Insulating carrier of a three-pole, 63 A fuse base hung on busbars; 100,000 a year. X runs from mid-width, Y from the lower end, Z forward from the bars' front face.

- Bars: horizontal, 12 wide, 10 thick, centred at Y = 21, 81, 141. A clip-on piece takes up thinner bars.
- Fuse links, 15.3 across, pass through to the bars at X = -2.5.
- Threaded brass rings sit at Z = 20.5 round those axes, each on two 2.9 mm screws at radius 15, at 58 and 238 degrees.
- Steel terminal cages, 9 x 12.4, slanted 30 degrees, centred at (0.2, 43.3), (0.2, 103.3), (-5.2, 118.7). They travel from Z = 1.2 to 24.95 and must not turn at 3 Nm.
- Each cap pulls its ring forward with 250 N while its link pushes the bar back.
- Three 7.4 mm cables run up one side; a cover closes the front from Z = 23.5. Its apron beside the cables, at X = 9.1 to 10.3, reaches back to Z = 18.5.
- Room: 36 wide, 180 long, 35 behind Z = 0; 10 mm drop for removal.
- 400 V, 5.5 mm clearance, V-0.

The body has to insulate, carry a lasting 250 N per pole and spring onto the bars. Injection-moulded PBT-GF30 V0 does all three in one piece.

- **Hooks:** the throat is 10.3 deep for a 10 mm bar. The arm overlaps the bar by 8.1, inside the 10 mm drop. Each hook is a U with 3.2 walls, about 25 MPa at its post, and is cored through the well, so it needs no slide.
- **Latch and brake:** two tongues in the 2 mm back plate. One locks over the first bar's upper edge and keeps the base from dropping off, the other presses on the last.
- **Screw bosses:** pilots 2.4 wide and 11.5 deep share the pull at 125 N a screw.
- **Cable side:** wells and pockets are cut flat at X = 8.5, which leaves at least 9.3 mm for cables. The cover's apron, and a hood at the outlet, narrow this to 7.7 mm in front of Z = 18.5.
- **Pockets:** 0.1 to 0.5 mm round each cage stops it turning; the free wall is about 2.5 thick. A barrier up to Z = 30 parts the two neighbouring cages, only 3.6 mm apart.

CAD program (CadQuery, mm):

```python
"""Body."""

from math import radians, tan
import cadquery as cq

LENGTH = 160
WIDTH = 36
BACK = 30
DRAFT, PLAY, WALL, CORNER = 0.5, 0.2, 1.5, 1
SLACK = 0.3  # where the tolerances of two mouldings add up
PITCH = 60
BAR_W = 12
BAR_THICK = 10
AXIS_X, FIRST_Y = -2.5, 21
POLES = [(AXIS_X, FIRST_Y + i * PITCH) for i in range(3)]
FIELDS = [(x, y + PITCH / 2) for x, y in POLES[:2]]
BAR_EDGE = (BAR_W + PLAY) / 2
CONTACT_T = 2.5
CONTACT_Z = 20.5
ROOT_R = 11
SLANT = 30  # the terminals open at this slant into the cable channel
TURNS = [SLANT, SLANT, SLANT + 180]  # the last contact is turned round, so that its terminal lies inboard
FIX_ANGLE = 58 - SLANT
FIX_R = 15
TAIL_W = 8
TAIL_DROP = 10
TAIL_BEND = 2
CAGE_T = 2
CAGE_L = 9
LIFT = 7.3
CAGE_IN_W = TAIL_W + 2 * PLAY
CAGE_W = CAGE_IN_W + 2 * CAGE_T
CAGE_X, CAGE_Y, CAGE_Z = 13.5, 18, CONTACT_Z - TAIL_DROP - LIFT - CAGE_T
LEG_X = CAGE_X - CAGE_L / 2 - TAIL_BEND / 2 - CONTACT_T
SCREW_L = 14
HEAD_H = 3.3
SCREW_Z = CONTACT_Z + CONTACT_T - TAIL_DROP + SCREW_L
WELLS = [cq.Location((x, y, 0)) for x, y in POLES]
SEATS = [cq.Location((x, y, 0), (0, 0, 1), turn) for (x, y), turn in zip(POLES, TURNS)]
POCKETS = [seat * cq.Location((CAGE_X, CAGE_Y, 0)) for seat in SEATS]
MOUTH_WAYS = 1, 1, -1  # the last cable enters behind its tail's root, the others at the tip
PLATE, SPINE_X, END_X, END_T = 2, (-16.4, 10), (-16, 7.5), 2.5
COVER_Z, GRILLE_Z = 23.5, 20
LIP_T, LIP_Z = 0.9, 27  # lips lap the cover's end walls
WELL_R, BORE_R, BORE_Z = 12.4, 10, 16
SEAT_R, SEAT_Z, SEAT_RIB = 8.1, 8, 2.6  # four ribs grip the D02 gauge ring, round a link of 15.3 x 36
BOSS_R, PILOT_D, PILOT_DEEP, BOSS_CORE_D, BOSS_CORE_Z = 3.2, 2.4, 11.5, 3.2, 7
CHANNEL_X, FENCE_T, FENCE_Z = 8.5, 1.3, 19.3
FENCES = [(6.8, WALL, 15), (4.8, 51, 74), (4.8, 127, 134)]  # inner face, start, end
SIDE_WALL_Y, SIDE_T, TIE, TIE_AT = (7, 48), 1.2, 3.2, (-14.2, 121.2)  # a tie joins the last pocket to the side wall
POCKET_X, POCKET_Y, POCKET_WALL = CAGE_L / 2 + SLACK, CAGE_W / 2 + SLACK + PLAY, 2.5  # its free wall takes the screw's torque
MOUTH_W, MOUTH_L, CHEEK_L, LINTEL_Z = 7.6, 9, 15, (12, 14)
BARRIER_L, BARRIER_T, BARRIER_Z = 16, 3, 30
WEB_X, WEB_Y, WEB_CORE_AT, CORE_D = (7, 16), 5.5, (9.5, 9.1), 2.4  # a cored web ties each pocket to its boss and well
KEEPER_W, KEEPER_X, KEEPER_Z, KEEPER_TOP, KEEPER_LEAD = 4, 3.2, SCREW_Z + HEAD_H + PLAY + SLACK, 32.2, (1.3, 1)
HOOD_X, HOOD_Y, HOOD_CORE_AT, HOOD_CORE_Z = (1, 10.3), (150, 158.6), (2.9, 156.3), 12.5
SHIELDS_Y, FLANGE_T, FLANGE_DEEP = [(0, 38.5), (73.4, 98.8), (133.4, LENGTH)], 1.2, 11
FOOT_RIB, HEAD_RIB, POST_Z = 6.5, 3.5, 4
VENT_PITCH, VENT_W, VENT_DEEP, VENT_Z = 6.2, 1.8, 2.6, (-7, 11)
VENTS_X = [(i - 2.5) * VENT_PITCH for i in range(6)]
GAP_X, TONGUE_X = (8.7, VENTS_X[5] + VENT_W / 2), (10.6, VENTS_X[5] - VENT_W / 2)
TIP_X = SPINE_X[1] + VENT_W, TONGUE_X[1]
LATCH, BRAKE = (POLES[0][1], 11.5, SHIELDS_Y[0][1]), (POLES[2][1], 136.5, LENGTH)
TIP_GAP, FLUTE_W, FLUTE_DEEP, FINGER_L, FINGER_R = 1, 0.9, 0.6, 4.5, 0.8
NOSE, NOSE_LAND, NOSE_L, NOSE_PLAY = 1.1, 0.5, 2.5, 0.5  # the play takes up errors in the pitch of bars and hooks
LATCH_RELIEF, LATCH_R, DOUBLER_X, DOUBLER_T = 0.7, 1.5, (7.5, 17.6), 1.8
TAB_X, TAB_Z, BRAKE_H, BRAKE_Y = (9.7, 11.8), 16.5, 0.9, (2, 6)
HOOK_W, HOOK_DEEP, HOOK_TIP, HOOK_HEEL, HOOK_WALL, THROAT_R = 10, 21.5, 2, 15.6, 3.2, 1.5
WING_X, WING_Y, WING_DEEP = 11.5, (-10, -6.4), 16
THROAT = BAR_THICK + SLACK
SPACER_H = 6
KEY = 1.6
LEAD_IN = 0.8
SPACER_Y = HOOK_TIP - SPACER_H / 2
RIM = 1.3
APRON_T = 1.2
APRON_Z = 18.5
SLOT_IN = 4
CATCHES = [cq.Location((0, 0, 0)), cq.Location((AXIS_X, LENGTH, 0), (0, 0, 1), 180)]
CATCH_W = 6
CATCH_T = 1.2
CATCH_Z = 8


def span(x0, x1, y0, y1, z0=0, z1=PLATE):
    """A plain block by its edges, as thick as the back plate unless told otherwise."""
    return cq.Workplane(origin=(x0, y0, z0)).box(x1 - x0, y1 - y0, z1 - z0, centered=False)


def at(places, part):
    """A copy of the part at each place."""
    return cq.Workplane().newObject([part.val().moved(place) for place in places])


def rib(x0, x1, y0, y1, root, tip, corner=0):
    """A block that narrows by the draft from its root to its tip."""
    outline = cq.Sketch().rect(x1 - x0, y1 - y0)
    if corner:
        outline = outline.vertices().fillet(corner)
    block = cq.Workplane().placeSketch(outline).extrude(abs(tip - root), taper=DRAFT)
    if tip < root:
        block = block.rotate((0, 0, 0), (1, 0, 0), 180)
    return block.translate(((x0 + x1) / 2, (y0 + y1) / 2, root))


def pin(radius, root, tip):
    """A round pin that narrows by the draft from its root to its tip."""
    height = abs(tip - root)
    cone = cq.Workplane(obj=cq.Solid.makeCone(radius, radius - height * tan(radians(DRAFT)), height))
    if tip < root:
        cone = cone.rotate((0, 0, 0), (1, 0, 0), 180)
    return cone.translate((0, 0, root))


def hook():
    """It opens toward the cable outlet and bears on the back of the bar, behind the link"""
    inner = HOOK_W / 2 - HOOK_WALL
    # wings lead the cap's pull into the well's wall on both sides
    part = (
        cq.Workplane("XZ")
        .polyline([(-WING_X, 0), (-inner, -WING_DEEP), (inner, -WING_DEEP), (WING_X, 0)])
        .close()
        .extrude(HOOK_HEEL)
        .intersect(rib(-WIDTH, WIDTH, *WING_Y, 0, -HOOK_DEEP))
        .union(rib(-HOOK_W / 2, HOOK_W / 2, -HOOK_HEEL, HOOK_TIP, 0, -HOOK_DEEP))
        .cut(rib(-HOOK_W, HOOK_W, -BAR_EDGE, BAR_W, 0, -THROAT))
        .cut(rib(-inner, inner, -2 * HOOK_HEEL, BAR_W, -HOOK_DEEP, -THROAT - HOOK_WALL))
        .cut(rib(-inner, inner, -2 * HOOK_HEEL, -BAR_EDGE - HOOK_WALL, -HOOK_DEEP, 0))
    )
    key = cq.Workplane(origin=(0, SPACER_Y, -THROAT)).rect(KEY + SLACK, KEY + SLACK).extrude(-HOOK_WALL)
    part = part.cut(key).edges("|X").edges(">Y").chamfer(LEAD_IN)
    # a round groove eases the throat's corner and clears the bar's edge
    return (
        part.cut(rib(-HOOK_W, HOOK_W, -BAR_EDGE, 2 * THROAT_R + SLACK - BAR_EDGE, 0, -THROAT - THROAT_R))
        .faces(cq.selectors.NearestToPointSelector((0, THROAT_R - BAR_EDGE, -THROAT - THROAT_R)))
        .edges("|X")
        .fillet(THROAT_R)
    )


def vents(y):
    """The row of slots through the end plate at y."""
    low = VENT_Z[0] if y else PLATE
    return (
        cq.Workplane(origin=(0, y, (low + VENT_Z[1]) / 2))
        .pushPoints([(x, 0) for x in VENTS_X])
        .box(VENT_W, 2 * VENT_DEEP, VENT_Z[1] - low)
    )


def flange_slots():
    """The latch's side slots, where they run on into its flange and end round."""
    _, _, root = LATCH
    first, second = [
        rib(*sorted(sides), root - 2 * WALL, root, 0, -FINGER_L).edges("|Y").edges("<Z").fillet(FINGER_R)
        for sides in zip(GAP_X, TONGUE_X)
    ]
    return first.union(second)


def catch_window():
    """The window behind the ledge that a cover catch grips."""
    return rib(-CATCH_W / 2 - SLACK, CATCH_W / 2 + SLACK, PLATE, SLOT_IN + CATCH_T, 0, CATCH_Z)


def bore():
    """A well's stepped bore. It is flat toward the channel, where the wall is cut down to clear the thread."""
    flat = CHANNEL_X - AXIS_X - SIDE_T
    return (
        pin(ROOT_R, CONTACT_Z, BORE_Z)
        .union(pin(BORE_R, BORE_Z, 0))
        .intersect(rib(-WELL_R, flat, -WELL_R, WELL_R, CONTACT_Z, 0))
        .union(rib(0, WELL_R, -WELL_R / 2, WELL_R / 2, CONTACT_Z, FENCE_Z))
    )


def hood():
    """It wraps the last contact's ear at the cable outlet, and carries the end plate's lip round to the cover's apron"""
    return rib(*HOOD_X, *HOOD_Y, PLATE, LIP_Z).cut(
        rib(0, HOOD_X[1] - APRON_T, POLES[2][1], HOOD_Y[1] - CORNER, LIP_Z, CONTACT_Z)
    )


def keeper():
    """A finger whose lip snaps over a terminal screw's head, so that undoing the screw drives the cage open"""
    across, down = KEEPER_LEAD
    slope = tan(radians(DRAFT))
    top_x = KEEPER_X - PLAY + (KEEPER_TOP - LINTEL_Z[1]) * slope
    low_x = top_x - down * slope
    lead = (
        cq.Workplane("XZ")
        .polyline([(low_x, KEEPER_TOP), (low_x, KEEPER_TOP - down), (top_x + across, KEEPER_TOP)])
        .close()
        .extrude(KEEPER_W, both=True)
    )
    finger = rib(KEEPER_X - PLAY, POCKET_X + WALL - PLAY / 2, -KEEPER_W / 2, KEEPER_W / 2, LINTEL_Z[1], KEEPER_TOP)
    return finger.cut(lead)


def keeper_window():
    """The window behind a keeper's lip."""
    return rib(KEEPER_X - 2 * SLACK, POCKET_X + SLACK, -KEEPER_W / 2 - SLACK, KEEPER_W / 2 + SLACK, 0, KEEPER_Z)


def mouth_window():
    """The window behind the lintel that carries a keeper across a terminal's mouth."""
    return rib(KEEPER_X + CORNER, POCKET_X + WALL + SLACK, -MOUTH_W / 2, MOUTH_W / 2, 0, LINTEL_Z[0])


def hood_window():
    """The room that the cables keep behind the hood."""
    room = rib(CHANNEL_X, TONGUE_X[0], PLATE / 2, APRON_Z, -LENGTH, SLACK - HOOD_Y[0] if False else SLACK - HOOD_Y[0])
    return room.rotate((0, 0, 0), (1, 0, 0), 90)


half, guide, side = WIDTH / 2, CATCH_W / 2 + PLAY / 2, SPINE_X[0] - AXIS_X
mouth, leg = MOUTH_W / 2, TAIL_W / 2 + SLACK
screws = [
    well * cq.Location((0, 0, 0), (0, 0, 1), SLANT + FIX_ANGLE + turn) * cq.Location((FIX_R, 0, 0))
    for well in WELLS
    for turn in (0, 180)
]
grips = [well * cq.Location((0, 0, 0), (0, 0, 1), turn) for well in WELLS for turn in (45, 135, 225, 315)]

# back plate, widened to a shield over each bar
body = span(*SPINE_X, 0, LENGTH)
for y0, y1 in SHIELDS_Y:
    body = body.union(span(-half, half, y0, y1))
# end shields behind the bars, with ribs along their edges
for y in (0, LENGTH - PLATE):
    body = body.union(rib(-half, half, y, y + PLATE, 0, -BACK))
for x in (-half, half - WALL):
    body = body.union(rib(x, x + WALL, 0, FOOT_RIB, 0, -BACK))
    body = body.union(rib(x, x + WALL, LENGTH - HEAD_RIB, LENGTH, 0, -BACK))
# flanges between the bars; the first is thicker where the latch roots
for y in (SHIELDS_Y[0][1] - FLANGE_T, SHIELDS_Y[1][0], SHIELDS_Y[1][1] - FLANGE_T, SHIELDS_Y[2][0]):
    body = body.union(rib(-half, half, y, y + FLANGE_T, 0, -FLANGE_DEEP))
body = body.union(rib(*DOUBLER_X, SHIELDS_Y[0][1] - DOUBLER_T, SHIELDS_Y[0][1], 0, -FLANGE_DEEP))
# wells, screw bosses and hooks
body = body.union(at(WELLS, pin(WELL_R, PLATE, CONTACT_Z)))
body = body.union(at(WELLS, hook()))
body = body.union(at(screws, pin(BOSS_R, PLATE, CONTACT_Z)))
# terminal pockets, with cheeks that lead the cable in
body = body.union(
    at(POCKETS, rib(-POCKET_X - WALL, POCKET_X + WALL, -POCKET_Y - WALL, POCKET_Y + POCKET_WALL, PLATE, CONTACT_Z))
)
body = body.union(at(SEATS, rib(*WEB_X, WEB_Y, CAGE_Y - POCKET_Y - PLAY, PLATE, CONTACT_Z)))
body = body.cut(at(SEATS, pin(CORE_D / 2, CONTACT_Z, BOSS_CORE_Z).translate((*WEB_CORE_AT, 0))))
body = body.union(at(POCKETS[:2], rib(0, MOUTH_L, -mouth - WALL, mouth + WALL, PLATE, FENCE_Z)))
body = body.union(at(POCKETS[2:], rib(-CHEEK_L, 0, mouth - SLACK, mouth + WALL, PLATE, FENCE_Z)))
# fences and side walls close the gaps between the wells; all that faces the channel is cut flat
for x, start, end in FENCES:
    body = body.union(rib(x, x + FENCE_T, start, end, PLATE, FENCE_Z))
for _, y in POLES:
    body = body.union(
        rib(SPINE_X[0], SPINE_X[0] + SIDE_T, y + SIDE_WALL_Y[0], min(y + SIDE_WALL_Y[1], LENGTH - WALL), PLATE, CONTACT_Z)
    )
body = body.union(at(WELLS, rib(side, -SEAT_R, SIDE_WALL_Y[0], SIDE_WALL_Y[0] + WALL, PLATE, CONTACT_Z)))
body = body.union(at(WELLS[:2], rib(side, -SEAT_R, SIDE_WALL_Y[1] - WALL, SIDE_WALL_Y[1], PLATE, CONTACT_Z)))
body = body.union(rib(-TIE / 2, TIE / 2, -TIE / 2, TIE / 2, PLATE, CONTACT_Z).translate((*TIE_AT, 0)))
body = body.cut(rib(CHANNEL_X, WIDTH, 0, LENGTH, CONTACT_Z, PLATE))
# the room for each cage and tail, a mouth too narrow for a fingertip, and a springy keeper over the screw's head
for pocket, way in zip(POCKETS, MOUTH_WAYS):
    body = body.cut(at([pocket], rib(*sorted((0, way * WIDTH / 2)), -mouth, mouth, CONTACT_Z, CAGE_Z + CAGE_T)))
body = body.cut(at(POCKETS, rib(-POCKET_X, POCKET_X, -POCKET_Y, POCKET_Y, CONTACT_Z, CAGE_Z)))
body = body.cut(at(POCKETS, rib(LEG_X - CAGE_X - CORNER, 0, -leg, leg, CONTACT_Z, CONTACT_Z - TAIL_DROP - PLAY)))
body = body.cut(at(POCKETS, rib(0, POCKET_X + 2 * WALL, -mouth, mouth, CONTACT_Z, LINTEL_Z[1])))
body = body.union(at(POCKETS, keeper()))
body = body.union(at(POCKETS[:2], rib(POCKET_X, POCKET_X + WALL, -leg, leg, *LINTEL_Z)))
body = body.cut(at(POCKETS[:2], mouth_window()))
body = body.cut(at(POCKETS, keeper_window()))
# a tall barrier parts the two terminals that lie side by side
barrier = rib(-BARRIER_L / 2, BARRIER_L / 2, -BARRIER_T / 2, BARRIER_T / 2, CAGE_Z, BARRIER_Z, CORNER)
body = body.union(barrier.rotate((0, 0, 0), (0, 0, 1), SLANT).translate((*FIELDS[1], 0)))
# end plates with their lips; a grille closes the cable channel at the foot, and it stays open at the head
for y, lip in ((0, RIM + PLAY / 2), (LENGTH - END_T, LENGTH - RIM - PLAY / 2 - LIP_T)):
    body = body.union(rib(*END_X, y, y + END_T, PLATE, COVER_Z))
    body = body.union(rib(END_X[0] + PLAY, END_X[1] - PLAY, lip, lip + LIP_T, COVER_Z, LIP_Z))
body = body.union(rib(-half, half, 0, PLATE, PLATE, GRILLE_Z))
body = body.union(rib(GAP_X[1], half, *SHIELDS_Y[0], PLATE, POST_Z))
body = body.union(hood())
body = body.cut(hood_window())
body = body.cut(pin(CORE_D / 2, CONTACT_Z, HOOD_CORE_Z).translate((*HOOD_CORE_AT, 0)))
# bores, gauge ring seats and screw holes
body = body.cut(at(WELLS, bore()))
body = body.union(at(grips, rib(SEAT_R, ROOT_R, -SEAT_RIB / 2, SEAT_RIB / 2, 0, SEAT_Z)))
body = body.cut(at(screws, pin(PILOT_D / 2, CONTACT_Z, CONTACT_Z - PILOT_DEEP)))
body = body.cut(at(screws, pin(BOSS_CORE_D / 2, 0, BOSS_CORE_Z)))
# a ledge for each cover catch, between two guides
body = body.union(at(CATCHES, rib(-guide - PLAY, guide + PLAY, WALL, SLOT_IN - PLAY / 2, PLATE, CATCH_Z + PLATE)))
for x in (-guide - RIM, guide):
    body = body.union(at(CATCHES, rib(x, x + RIM, WALL, SLOT_IN + CATCH_T, PLATE, LIP_Z)))
body = body.cut(at(CATCHES, catch_window()))
for y in (0, LENGTH):
    body = body.cut(vents(y))
# two fluted tongues lie over the outer bars
body = body.cut(flange_slots())
for bar, tip, root in (LATCH, BRAKE):
    gap = (
        span(*GAP_X, tip - TIP_GAP, root)
        .cut(span(*TONGUE_X, bar + BAR_EDGE, root))
        .cut(span(*TIP_X, tip, bar + BAR_EDGE))
    )
    body = body.cut(gap)
    for x in (TIP_X[0], TIP_X[1] - FLUTE_W):
        body = body.cut(span(x, x + FLUTE_W, tip, bar + BAR_EDGE, PLATE - FLUTE_DEEP, PLATE))
# the latch's square nose locks behind the first bar's edge; tilting its tab lifts it free
bar, _, root = LATCH
edge, heel, (inner, outer) = bar + BAR_EDGE + NOSE_PLAY, root - DOUBLER_T, TONGUE_X
nose = (
    cq.Workplane("YZ", origin=(inner, 0, 0))
    .polyline([(edge, 0), (edge, -NOSE), (edge + NOSE_LAND, -NOSE), (edge + NOSE_L, 0)])
    .close()
    .extrude(outer - inner)
)
relief = (
    cq.Workplane("YZ", origin=(inner, 0, 0))
    .polyline([
        (edge + NOSE_L, 0),
        (heel, 0),
        (heel - LATCH_RELIEF * tan(radians(DRAFT)), LATCH_RELIEF),
        (edge + NOSE_L + 2 * LATCH_RELIEF, LATCH_RELIEF),
    ])
    .close()
    .extrude(outer - inner)
    .edges("|X and >Z")
    .edges("<Y")
    .fillet(LATCH_R)
)
body = body.union(nose).cut(relief)
body = (
    body.edges("|X")
    .edges(cq.selectors.NearestToPointSelector(((inner + outer) / 2, heel, LATCH_RELIEF)))
    .fillet(LATCH_R)
)
body = body.union(rib(*TAB_X, bar + BAR_EDGE, edge + NOSE_L, 0, TAB_Z))
# the brake's pad presses on the last bar, so that the base stays where it is put
pad = (
    cq.Workplane("YZ", origin=(TIP_X[0], BRAKE[0], 0))
    .polyline([(BRAKE_Y[0], 0), (BRAKE_Y[0] + WALL, -BRAKE_H), (BRAKE_Y[1] - WALL, -BRAKE_H), (BRAKE_Y[1], 0)])
    .close()
    .extrude(TIP_X[1] - TIP_X[0])
)
body = body.union(pad)

result = body
```
